- Screws into a tea faucet's body, clamps its rubber seal, houses its spring and stops its stem.
- Datum: end face of the body, positive outward.
- Body: M18x1 female thread down to −7; shoulder at −8.5. The seal's flange on it is 16.6 mm across, 1.9 mm thick, and wants about 20% squeeze.
- Spring: 9.2 mm outside, 18.5 mm free, 4.8 N/mm. Its foot is at −8.5 when shut, and 26 N is needed there.
- Stem: 5 mm, with a 6.6 mm shoulder at 2.2 when shut; lift 2.3 mm.
- The handle's heel rocks on a face at 7, up to 9.6 mm from the axis.
- A clip's cheeks stand 25 mm apart; the tightened bonnet may stop at any angle.
- Misuse, 100 N on the lever: stem pushes out with 830 N, heel in with 760 N.
- 96 °C, damp. 4,000 a year.

Most lengths follow from one stop: the hexagon seats on the body's end. The nose then lies at −7 and squeezes the seal's flange from 1.9 to 1.5 mm, 21%, however hard the bonnet is tightened.

The spring sits in a 13 mm bore with its floor at 4.5. Its fitted length is 13 mm, so it gives 5.5 × 4.8 = 26 N, and the same floor stops the stem after 2.3 mm.

That leaves 2.5 mm of metal up to the heel's face. Taken as a ring free to tilt at its edge, it sees 6 × 830 × 3.55 / (2π × 2.5² × 2.6 × ln 2.5) ≈ 190 MPa under misuse. Stainless 304 yields at 205 cold but at about 170 at 96 °C, so the ring needs the wall around it. That wall, 4.5 mm thick and 7 mm high, is 7³ × ln(11 / 6.5) / (2.5³ × ln 2.5) ≈ 13 times as stiff against tilting. With its edge held so, the ring sees about 6 × 1.07 × 830 / (4π × 2.5²) ≈ 68 MPa. The heel bears mostly over that wall.

The part is turned from 22 mm hexagon bar, so the spanner flats come with the stock. The corners are turned down to 24.4 mm and pass the clip at any angle. A 2 mm relief ends the thread.

CAD program (CadQuery, mm):

```python
"""Bonnet. z points outward; the body's end face, the brief's datum, lies at z = 36 (FAUCET_L)."""

import math
import cadquery as cq

FAUCET_L = 36
BONNET_M = 18
THREAD_AT = 30.5
NOSE_AT = 29
BONNET_AF = 22
BONNET_D = 24.4
BONNET_TOP = 43
BONNET_BORE = 13
BONNET_FLOOR = 40.5
STEM_D = 5


def hexagon(af, start, end):
    points = [(af / 3 ** 0.5 * math.sin(k * math.pi / 3), af / 3 ** 0.5 * math.cos(k * math.pi / 3)) for k in range(6)]
    return cq.Workplane("XY").workplane(offset=start).polyline(points).close().extrude(end - start)


def bonnet_profile():
    m, r, hole = BONNET_M / 2, BONNET_D / 2, STEM_D / 2 + 0.1
    return [(BONNET_BORE / 2, NOSE_AT), (m - 0.7, NOSE_AT), (m - 0.7, THREAD_AT - 0.7), (m, THREAD_AT), (m, FAUCET_L - 2), (m - 0.7, FAUCET_L - 2), (m - 0.7, FAUCET_L),
            (r, FAUCET_L), (r, BONNET_TOP - 1), (r - 1, BONNET_TOP), (hole, BONNET_TOP), (hole, BONNET_FLOOR), (BONNET_BORE / 2, BONNET_FLOOR)]


bonnet = (
    cq.Workplane("XZ")
    .polyline(bonnet_profile())
    .close()
    .revolve(360, (0, 0), (0, 1))
    .intersect(hexagon(BONNET_AF, 0, BONNET_TOP))
)

result = bonnet
```
